Two of a mini quadcopter's four rotors turn clockwise seen from above, and this is their propeller. Datum: underside of the hub on the shaft's axis, z up, mm.

- Shaft: plain, 1.0 diameter, ends at z 4.4; the propeller must grip it without loose parts and stop at its end.
- Motor pod: top at z 0.4, with an eye of 6.2 diameter round the hub.
- Guard ring: inner radius 24, top at z 3.8.
- Arm and spokes below: tops rise from z −4.1 at radius 4 to z 1.1 at radius 25.
- Thrust: 0.16 N at 28,500 rpm, 0.26 N at 36,000 rpm.
- Motor torque: 0.8 mN·m rated, 1.1 peak.
- It will strike furniture now and then.
- 400,000 a year.

Blades that hit furniture must bend before they break, so I mould the propeller in nylon.

The ring allows a radius of 24 mm. I stop at 21.5, which leaves 2.5 mm for play and flexing. The chord is widest, 7.3 mm, at 12 mm radius, and the pitch falls from 31° near the hub to 13° at the tip, because the tip moves faster through the same inflow. The outer blade is 0.65 mm thick to keep drag down.

At 36,000 rpm each blade weighs about 0.07 g at a mean radius of 12 mm and pulls with about 12 N. Over 2.3 mm² near the hub that is about 5 MPa.

The blades sit at z 3.8, clear above arm and spokes. The hub is 3.9 mm across, so it passes into the pod's eye. Three flats on a 0.93 mm circle grip the 1.0 mm shaft up to a shoulder at z 4.4, and a 0.6 mm vent runs on through the top.

The model, in CadQuery:

```python
"""Propeller CW."""

import math
import cadquery as cq

MOTOR_TOP = 27
SHAFT_L = 5
PROP_Z, HUB_D, HUB_L, BLADE_Z = 27.6, 3.9, 6.4, 3.8
HUB_BORE, HUB_FLATS, HUB_VENT = 1.15, 0.93, 0.6  # three flats crush on the shaft
HUB_SEAT = MOTOR_TOP + SHAFT_L - PROP_Z
BLADE_CAMBER = 0.04
BLADE_SHAPE = [(1, 0.45), (0.8, 0.88), (0.4, 1), (0, 1), (-0.4, 0.98), (-0.8, 0.82), (-1, 0.4)]  # place on the chord, share of the thickness
BLADE_ROWS = [  # radius, chord, pitch angle, thickness; the tips are as thin as nylon fills
    (1, 2.6, 30, 1.1),
    (4, 3.6, 31, 0.85),
    (8, 6.0, 27, 0.72),
    (12, 7.3, 22, 0.68),
    (15.5, 7.1, 17, 0.65),
    (18.5, 5.7, 15, 0.65),
    (20.5, 3.7, 14, 0.65),
    (21.5, 1.4, 13, 0.65),
]


def blade_line(row, spin):
    """A blade's cambered mean line from leading to trailing edge, as (y, z)."""
    _, chord, pitch, _ = row
    y, z = spin * chord / 2 * math.cos(math.radians(pitch)), chord / 2 * math.sin(math.radians(pitch))
    return [(y * t, BLADE_Z + z * t + BLADE_CAMBER * chord * (1 - t * t)) for t, _ in BLADE_SHAPE]


spin = -1

sections = []
for row in BLADE_ROWS:
    upper, lower = (
        [(y, z + way * share * row[3] / 2) for (y, z), (_, share) in zip(blade_line(row, spin), BLADE_SHAPE)]
        for way in (1, -1)
    )
    section = (
        cq.Workplane("YZ", origin=(row[0], 0, 0))
        .spline(upper)
        .lineTo(*lower[-1])
        .spline(lower[::-1])
        .close()
    )
    sections.append(section.val())
blade = cq.Workplane(obj=cq.Solid.makeLoft(sections))

r, bore = HUB_D / 2, HUB_BORE / 2
hub = [(0, 0), (r - 0.1, 0), (r, BLADE_Z - 1.3), (r, BLADE_Z + 1.3), (r - 0.05, HUB_L), (0, HUB_L)]
hub_profile = cq.Sketch().polygon(hub + hub[:1]).vertices(">Y and (not <X)").fillet(1).reset()
rotor = (
    cq.Workplane("XZ")
    .placeSketch(hub_profile)
    .revolve(360, (0, 0), (0, 1))
    .union(blade)
    .union(blade.rotate((0, 0, 0), (0, 0, 1), 180))
)

flats = cq.Workplane("XY").polygon(3, HUB_FLATS / math.cos(math.pi / 3)).extrude(HUB_SEAT)
seat = cq.Workplane("XY").circle(bore).extrude(HUB_SEAT).intersect(flats)
vent = (
    cq.Workplane("XZ")
    .polyline([(0, 0), (bore + 0.15, 0), (HUB_VENT / 2, 0.7), (HUB_VENT / 2, HUB_L), (0, HUB_L)])
    .close()
    .revolve(360, (0, 0), (0, 1))
)

result = rotor.cut(seat).cut(vent)
```
